This plate closes the back of a robot's base and carries its connectors. Datum: the plate's middle; seen from outside, x runs left and y down.

- Base: flat face round an opening 155 high and 176 to 182 wide. M4 threads at x = ±96 with y = 0 and ±85, and at x = 0 with y = ±85.
- Power socket at (66, 14): cut-out 35 × 86, M4 screws 32 × 103 apart. It carries 220 V. Its metal frame, 43 × 113, is screwed against the plate's back and earths the plate.
- Signal socket at (0, 14): cut-out 35 × 65, M4 screws 32 × 83 apart. Both are long in y.
- Air union M14 at (−62, −44); user socket M20 at (−62, −16).
- Battery board behind: M3 spacers at (−72.5, 36) and (−47.5, 36).

A snagged cable may pull or push with 200 N. Dusty indoor hall. 400 a year.

Everything here lies in one plane, so a flat sheet does the job. Laser cutting makes the outline, both cut-outs and all the holes in one go, and needs no tool at 400 a year. The material is S235, painted against rust. Paint under the power socket's frame would cut the plate off from earth, so the back is masked there, 43 × 113 mm round (66, 14), and stays bare.

The sheet is 206 × 183 mm, which covers the opening and leaves 6.5 to 7 mm outside the screw centres. Thickness is 3 mm. Taken as a beam over the 170 mm between the top and bottom screws, 200 N in the middle gives 8,500 N mm. Across both cut-outs and the two side screw holes 127 mm of width is left, so the stress is about 45 MPa, far below the yield of 235.

M4 screws get 4.5 mm holes and M3 screws 3.4. The two round fittings get 0.4 mm of play. The cut-outs have 2 mm corner radii and the plate 4 mm.

CAD program (FreeCAD, mm):

```python
"""Connector plate."""

import FreeCAD as App
import Part
from FreeCAD import Vector

CLEAR = {3: 3.4, 4: 4.5, 5: 5.5, 6: 6.6, 8: 9, 10: 11}


def corners(x, y):
    return (x, y), (-x, y), (-x, -y), (x, -y)


BOX_Z = (12, 195)
PLATE_T, PLATE_W, PLATE_SCREWS = 3, 206, (96, 85)
PLATE_PATTERN = tuple((i * PLATE_SCREWS[0], j * PLATE_SCREWS[1]) for i in (-1, 0, 1) for j in (-1, 0, 1) if i or j)
SOCKET_ROW, SOCKET_W, SOCKET_PITCH = 14, 35, 32
POWER_SOCKET, SIGNAL_SOCKET = (66, 86, 103), (0, 65, 83)  # 16B and 10B housings: place, cut-out, screw pitch
AIR_PORT, USER_PORT = ((-62, -44), 14), ((-62, -16), 20)
BOARD_AT = (-60, 36)
BOARD_PITCH = 25
BOARD_PATTERN = ((-BOARD_PITCH / 2, 0), (BOARD_PITCH / 2, 0))


def socket_screws(socket):
    return [(socket[0] + x, SOCKET_ROW + y) for x, y in corners(SOCKET_PITCH / 2, socket[2] / 2)]


def rounded_box(x, y, z, width, length, height, radius):
    """Box centred on (x, y), standing on z, with rounded upright edges."""
    box = Part.makeBox(width, length, height, Vector(x - width / 2, y - length / 2, z))
    return box.makeFillet(radius, [e for e in box.Edges if e.BoundBox.ZLength > height / 2])


def hole(x, y, radius):
    return Part.makeCylinder(radius, PLATE_T + 2, Vector(x, y, -1))


def connector_plate():
    blank = rounded_box(0, 0, 0, PLATE_W, BOX_Z[1] - BOX_Z[0], PLATE_T, 4)
    cuts = []
    for x, y in (*PLATE_PATTERN, *socket_screws(POWER_SOCKET), *socket_screws(SIGNAL_SOCKET)):
        cuts.append(hole(x, y, CLEAR[4] / 2))
    for x, length, _ in (POWER_SOCKET, SIGNAL_SOCKET):
        cuts.append(rounded_box(x, SOCKET_ROW, -1, SOCKET_W, length, PLATE_T + 2, 2))
    for at, d in (AIR_PORT, USER_PORT):
        cuts.append(hole(*at, d / 2 + 0.2))
    for x, y in BOARD_PATTERN:
        cuts.append(hole(BOARD_AT[0] + x, BOARD_AT[1] + y, CLEAR[3] / 2))
    return blank.cut(cuts)


result = connector_plate()
Part.show(result)
```
